- Joins the output of a robot's forearm-roll reducer to the next link, whose arm would hide the output's screws if it were bolted on directly.
- Datum: the output face and its axis, heights toward the link.
- Output: 87.96 mm ring with 12 M4 threads on a 77 mm circle, first at 15°, and a 4 mm dowel at 90°. Round it, the fixed reducer is 110 mm across; its screw heads reach −5.
- The fixed hub, 128 mm across, ends at −40.
- A fixed tube, 21.94 mm, ends at +5.7. A 28 × 4 mm lip seal on it keeps grease in.
- Link: flange face at +8, bore 88 mm, nine M4 screws on a 116 mm circle at 0°, 30° and 150° to 330° in 30° steps, two 4 mm dowels at 195° and 345°.
- Zero gauge: 4 mm pins at −27, at 0° and 180°.
- Loads: 178 N m turning, 280 N m bending.
- Quantity: 400 a year.

With this ring on the output first, all twelve screws are open to a straight driver, and the link follows.

It moves with the arm, so it is turned from 6061-T6. A 12 mm web takes the output screws. To carry 178 N m by friction, each M4 needs 178 / (12 × 0.0385 × 0.15) = 2.6 kN. Bending adds 4 × 280 / (12 × 0.077) = 1.2 kN on the worst one.

An 87.9 mm spigot, 4 mm high, centres the link. The nine link threads are 7.4 mm deep and end in solid metal above the reducer's chamber. The dowel holes are 3.99 mm, so the dowels stay in the ring.

A skirt of 128 mm outside and 113 mm inside runs down over the reducer. It clears the reducer by 1.5 mm and stops 2 mm short of the fixed hub. Its 7.5 mm wall takes the gauge holes, 4.5 mm deep. The web's middle holds the lip seal.

The part in build123d (millimetres):

```python
"""Forearm ring. z = 0 is the end of the fixed hub; the output face lies at z = 40."""

import math
from dataclasses import dataclass
from build123d import *

FIT, PILOT_FIT = 0.04, 0.1  # play of a seat in an actuator, and of a pilot in a casting, taken off the shaft
PRESS = (0.015, 0.02)
LEAD = 0.5  # lead-in chamfer
LIP_ANGLE = 25  # of the cone over which a lip seal goes on
SEAM = 2  # gap between two links
THREAD = {2.5: (0.45, 2.05, 2.9, 4.5, 2), 3: (0.5, 2.5, 3.4, 5.5, 2.5), 4: (0.7, 3.3, 4.5, 7, 3), 5: (0.8, 4.2, 5.5, 8.5, 4), 6: (1, 5, 6.6, 10, 5), 8: (1.25, 6.8, 9, 13, 6), 10: (1.5, 8.5, 11, 16, 8)}
WASHER = {6: (11, 1.6, 7.4), 8: (15, 1.6, 9.5)}  # captive washers of ISO 7092 size under the heads that bear on a casting: outside, thickness, hole in the casting


@dataclass(frozen=True)
class Ring:
    """Screws on a bolt circle."""
    pcd: float
    count: int
    m: float
    length: float
    start: float = 0
    skip: tuple = ()
    dowels: tuple = ()  # a dowel stands after each of these screws; they are not opposite, so that the parts go together one way only

    @property
    def points(self):
        return [polar(self.pcd / 2, self.start + 360 * k / self.count) for k in range(self.count) if k not in self.skip]

    @property
    def dowel_points(self):
        return [polar(self.pcd / 2, self.start + 360 * (k + 0.5) / self.count) for k in self.dowels]


def polar(radius, angle):
    return radius * math.cos(math.radians(angle)), radius * math.sin(math.radians(angle))


@dataclass(frozen=True)
class Board:
    """An encoder board, with the slit disc and the hub that go with it."""
    name: str
    inner: float  # radii of the board
    outer: float
    screw_radius: float
    disc: float  # diameters of the slit disc
    disc_bore: float
    hub: float

    screws = property(lambda b: [polar(b.screw_radius, angle) for angle in BOARD_SCREWS])


NARROW_BOARD = Board("narrow", 20, 32, 28.5, 49, 33, 38)
LEAD_ANGLE = 40  # the motor's leads leave the cap here, and the encoder's in the mirrored place
BOARD_SCREWS = (90, 270)
BOARD_T, BOARD_LIFT, DISC_GAP, DISC_T = 1.6, 2, 4.4, 1
COLLAR_T = 6
COLLAR_STEP = 1.5
BRAKE_GAP = 0.05
BRAKE_FLANGE = 3
CAP_PILOT = 1
BRAKE_LEAD = 1.5
NOSE = 3
HOLD_START, CLOCK_ANGLE = 60, 120  # degrees: the screws that close an actuator, and the dowel that clocks it in its housing


@dataclass(frozen=True)
class Actuator:
    """One size of hollow actuator. z runs toward the output, from the face that sits on the housing."""
    size: int
    dia: float  # strain wave gear of the hat type, with its cross-roller bearing
    mount: Ring
    hold: tuple  # thread and length of the three screws that keep the reducer on the frame
    out_dia: float
    output: Ring
    dowel: int
    spline: float
    plug: float
    wave_w: float
    wave: Ring
    hat_t: float
    roller: float
    ring_top: float
    out_z: float
    flange_t: float  # motor frame
    body: float
    hub: float
    rear: Ring
    bearing: tuple  # number, bore, outside, width
    span: float
    seal: tuple  # outside, width
    bore: float
    key: tuple  # width, height, depth in the shaft, length
    stator: float  # frameless motor
    rotor: float
    yoke: float
    stack: float
    winding: float
    iron: tuple  # width of a tooth, depth of the iron behind the slots
    brake: tuple  # thickness of end plate, disc, armature and field core
    tube: tuple  # outside, inside, and the depth a side of its lead-in for the seals (ISO 6194)
    tube_seal: tuple  # outside, width
    cord: float  # O-rings
    web: float  # wall of the link on the output
    board: Board
    motor: str
    torque: float
    lead: float  # the motor's lead of four FEP cores
    grams: tuple  # of the parts of reducer, motor and brake
    boss: float = 0  # the tube's outer seal lies this far inside the reducer
    cap: float = 18  # height of the rear cap

    shaft = property(lambda a: a.bearing[1])
    journal = property(lambda a: a.shaft + PRESS[a.shaft > 30])
    keyed = property(lambda a: a.shaft - 0.2)  # bore of rotor yoke and brake hub
    yoke_seat = property(lambda a: a.keyed + PRESS[a.shaft > 30])
    rear_dia = property(lambda a: a.body - 0.4)  # frame, brake and cap behind the pilot
    shoulder = property(lambda a: a.shaft + (a.bearing[2] - a.shaft) / 4)
    collar = property(lambda a: a.wave.pcd + 2 * a.wave.m + 1)
    hat_z = property(lambda a: a.flange_t + a.hat_t)
    spigot_z = property(lambda a: a.hat_z - 1.5)
    roller_z = property(lambda a: (a.hat_z + a.ring_top) / 2)
    heads_z = property(lambda a: a.ring_top + a.mount.m + 1.5)
    wave_z = property(lambda a: a.out_z - 3 - a.wave_w)
    front_z = property(lambda a: a.wave_z - COLLAR_T - COLLAR_STEP)  # outer faces of the two bearings
    back_z = property(lambda a: a.front_z - 2 * a.bearing[3] - a.span)
    seal_z = property(lambda a: a.front_z - a.bearing[3] - 2 - a.seal[1])
    stack_z = property(lambda a: -a.winding)
    motor_z = property(lambda a: -2 * a.winding - a.stack)
    brake_z = property(lambda a: a.motor_z - 2)
    lining_z = property(lambda a: a.brake_z - a.brake[0] - BRAKE_GAP)
    armature_z = property(lambda a: a.lining_z - a.brake[1] - BRAKE_GAP)
    core_z = property(lambda a: a.armature_z - a.brake[2])  # released, the armature lies on the field core
    field_z = property(lambda a: a.core_z - a.brake[3])
    cap_z = property(lambda a: a.field_z + CAP_PILOT)
    frame_z = property(lambda a: a.cap_z + BRAKE_FLANGE)
    brake_hub_z = property(lambda a: a.core_z - 4)
    board_z = property(lambda a: a.field_z - BOARD_LIFT)
    disc_z = property(lambda a: a.board_z - BOARD_T - DISC_GAP)
    rear_z = property(lambda a: a.field_z - a.cap)
    tube_z = property(lambda a: a.out_z - a.boss + a.tube_seal[1] + 1)
    cone_z = property(lambda a: a.tube_z - 2)  # the tube's lead-in begins past the outer seal's lip
    tip_z = property(lambda a: a.cone_z + round(a.tube[2] / math.tan(math.radians(LIP_ANGLE)), 1))
    hub_z = property(lambda a: a.field_z - 0.5)
    tail = property(lambda a: a.shaft - 2)  # the shaft's end, under the encoder hub
    tail_z = property(lambda a: a.disc_z - DISC_T)
    spigot = property(lambda a: a.tube_seal[0] + 2)
    nose_z = property(lambda a: a.wave_z + NOSE)
    key_z = property(lambda a: (a.brake_hub_z + 2, a.brake_hub_z + 2 + a.key[3]))
    lock_z = property(lambda a: a.stack_z - a.stack / 2)
    grommet = property(lambda a: math.ceil(a.lead + 4))  # the cap's hole for the leads of motor and brake
    beside = property(lambda a: (a.lead + BRAKE_LEAD) / 2 + 0.25)  # the brake's lead from the motor's
    lead_x = property(lambda a: (a.stator - a.grommet - 1) / 2)
    lining = property(lambda a: 2 * a.lead_x - a.lead - 3)  # diameter of the brake's disc and coil, inside the lead
    lead_points = property(lambda a: [polar(a.lead_x, LEAD_ANGLE), polar(a.board.screw_radius, 180 - LEAD_ANGLE)])  # motor and brake, then encoder
    output_hole = property(lambda a: WASHER[a.output.m][2] if a.output.m in WASHER else THREAD[a.output.m][2])  # wide enough for a back-facing cutter
    hold_ring = property(lambda a: Ring(a.mount.pcd, 3, *a.hold, HOLD_START))
    clock_at = property(lambda a: polar(a.mount.pcd / 2, CLOCK_ANGLE))
    tube_ring = property(lambda a: Ring(a.tube[0] + 8, 3, 2.5, 6, 30))
    dowel_at = property(lambda a: polar(a.output.pcd / 2, 90))
    face_ring = property(lambda a: a.spline + 2 * a.cord + 2)  # mean diameters of the O-rings
    hat_ring = property(lambda a: a.out_dia + 2 * a.cord + 2)
    pilot_groove = property(lambda a: (a.body - round(3.1 * a.cord) / 2, -4 - 1.3 * a.cord, -4))  # its diameter and its two walls
    output_seal = property(lambda a: (a.out_dia + 4 * a.cord + 1, 2 * a.cord + 2))  # outside, width
    bearing_seat = property(lambda a: a.bearing[2] - PRESS[a.bearing[2] > 50])
    grease_m = property(lambda a: 8 if a.web >= 10 else 6)  # the grease ways in the web of the link on the output: thread, bore, height, and their mouths over the wave bearing
    grease_way = property(lambda a: a.grease_m - 2)
    grease_z = property(lambda a: a.out_z + (a.web + SPOT) / 2)
    grease_points = property(lambda a: pair(a.spline - 12))
    out_pilot = property(lambda a: a.out_dia + PILOT_FIT - FIT)  # the bore that takes the bought output ring


A25 = Actuator(25, 110, Ring(102, 12, 4, 40, 15), (3, 30), 88, Ring(77, 12, 4, 16, 15), 4, 64, 48, 11, Ring(37, 4, 3, 8, 45), 3.5, 3.5, 31, 40,
               9, 92, 49, Ring(87, 3, 2.5, 30, 90), (6806, 30, 42, 7), 14, (38, 5), 24, (3, 3, 1.5, 22), 82, 61, 56, 15, 5, (4.4, 2.8), (2, 2.3, 2.6, 11.5),
               (22, 18, 1.25), (28, 4), 1, 8, NARROW_BOARD, "0.4 kW 1.3 N m 2.6 A", 1.3, 4,
               ((160, 460, 55, 560, 120), (225, 175, 50), (345, 100, 75, 35, 50)))
SKIRT_GAP = 1.5
DOWEL_DEPTH = 5
DOWEL_RUN = 0.6
DOWEL_GRIP = 0.02
ZERO_GRIP, ZERO_PLAY = 0.01, 0.02  # of the two dowels that tie a ring with zero holes to the part that it stands for
SPOT = 1.5
PAD_SLOT = (20, 5.5, 1.5)
MARK = (4, 4.5)
MARK_BACK = 11
FOREARM_RING = 128
FOREARM_TOP = A25.out_z + A25.web
FOREARM_SPIGOT = 4
R_FLANGE = 8
R_RING = Ring(116, 12, 4, 14, skip=(2, 3, 4), dowels=(6, 11))  # the R link's flange on the forearm ring; the arm stands over three places


def chamfered(points):
    """An outline whose corners (u, v, c) are cut back by c."""
    out = []
    for k, p in enumerate(points):
        if len(p) == 2:
            out.append(p)
            continue
        for q in (points[k - 1], points[(k + 1) % len(points)]):
            share = p[2] / math.dist(p[:2], q[:2])
            out.append((p[0] + (q[0] - p[0]) * share, p[1] + (q[1] - p[1]) * share))
    return out


def turn(points, plane=Plane.XY, mode=Mode.ADD):
    """Revolves an outline of (radius, z) about the plane's normal."""
    with BuildSketch(Plane(plane.origin, plane.x_dir, -plane.y_dir)) as outline:
        Polygon(*chamfered(points), align=None)
    return revolve(outline.sketch, Axis(plane.origin, plane.z_dir), mode=mode)


def rods(points, dia, z0, z1, plane=Plane.XY, mode=Mode.SUBTRACT):
    """Plain holes, or pins, between two heights."""
    with Locations(plane), Locations(*[(x, y, (z0 + z1) / 2) for x, y in points]):
        Cylinder(dia / 2, abs(z1 - z0), mode=mode)


def run_on(m):
    """How much deeper than its thread a blind hole is drilled."""
    return 1.6 * THREAD[m][0]


def tapped(points, m, z, depth, plane=Plane.XY):
    """Blind tapped holes from the face at z; the depth has the sign of their way."""
    rods(points, m, z - math.copysign(1, depth), z + depth, plane)
    rods(points, THREAD[m][1], z, z + depth + math.copysign(run_on(m), depth), plane)


def thread_depth(m, length, grip):
    """The thread under a screw that passes grip of other parts."""
    return length - grip + 2 * THREAD[m][0]


def slab(sketch, plane, z0, z1, mode=Mode.ADD, taper=0):
    return extrude(plane.offset(z0) * sketch, z1 - z0, dir=plane.z_dir, taper=taper, mode=mode)


def cut_zero_dowels(ring, a, z, way, plane=Plane.XY):
    """The blind holes for a ring's two dowels, from the face at z: tight in the part below it, and with play in the one above."""
    rods(ring.dowel_points, zero_dowel_hole(a, way), z - way, z + way * (DOWEL_DEPTH + DOWEL_RUN), plane)


def zero_dowel_hole(a, way):
    return a.dowel + (ZERO_PLAY if way > 0 else -ZERO_GRIP)


def socket_outline(a, top):
    """The skirt round a reducer, the pilot on its output ring and the seat of the tube's seal, from the mouth inward."""
    skirt, pilot, seal = a.dia / 2 + SKIRT_GAP, a.out_pilot / 2, a.tube_seal[0] / 2
    return [(skirt, SEAM, LEAD), (skirt, a.heads_z), (pilot, a.heads_z, LEAD), (pilot, a.out_z), (seal, a.out_z, LEAD), (seal, a.tube_z - 1), (seal - 2, a.tube_z - 1), (seal - 2, top)]


def cut_dowel_hole(a, plane=Plane.XY):
    rods([a.dowel_at], a.dowel - DOWEL_GRIP, a.out_z - 1, a.out_z + DOWEL_DEPTH + DOWEL_RUN, plane)


def cut_marks(places, size=MARK):
    """The reamed holes that give an axis's zero."""
    for place in places:
        rods([(0, 0)], size[0], 1, -size[1], place)


def cut_slot(place, size):
    with BuildSketch() as slot:
        SlotOverall(*size[:2])
    slab(slot.sketch, place, -size[2], 1, Mode.SUBTRACT)


def round_places(radius, z, angle, along=1):
    """Two opposite places on a turned ring, with x along its axis."""
    return [Plane((*polar(radius, a), z), (0, 0, along), (*polar(1, a), 0)) for a in (angle, angle + 180)]


def slot_place(mark):
    """The middle of the slot that runs from a zero hole away from the seam."""
    return mark.shift_origin(mark.origin + mark.x_dir * (PAD_SLOT[0] - PAD_SLOT[1]) / 2)


def forearm_ring_outline():
    a, top = A25, FOREARM_TOP + FOREARM_SPIGOT
    spigot = (a.out_dia - PILOT_FIT) / 2
    *bore, mouth = socket_outline(a, top)
    return [*bore, (*mouth, 1), (spigot, top, LEAD), (spigot, FOREARM_TOP), (FOREARM_RING / 2, FOREARM_TOP, 1), (FOREARM_RING / 2, SEAM, 1)]


def forearm_depth():
    return thread_depth(R_RING.m, R_RING.length, R_FLANGE)


FOREARM_MARKS = round_places(FOREARM_RING / 2, SEAM + MARK_BACK, 0)


def pair(pitch, at=(0, 0)):
    return [(at[0] + u * pitch / 2, at[1]) for u in (-1, 1)]


a = A25
with BuildPart() as ring:
    turn(forearm_ring_outline())
    rods(a.output.points, THREAD[a.output.m][2], a.out_z - 1, FOREARM_TOP + FOREARM_SPIGOT + 1)
    cut_dowel_hole(a)
    tapped(R_RING.points, R_RING.m, FOREARM_TOP, -forearm_depth())
    cut_zero_dowels(R_RING, a, FOREARM_TOP, -1)
    for mark in FOREARM_MARKS:
        cut_slot(slot_place(mark), PAD_SLOT)
    cut_marks(FOREARM_MARKS)

result = ring.part
```
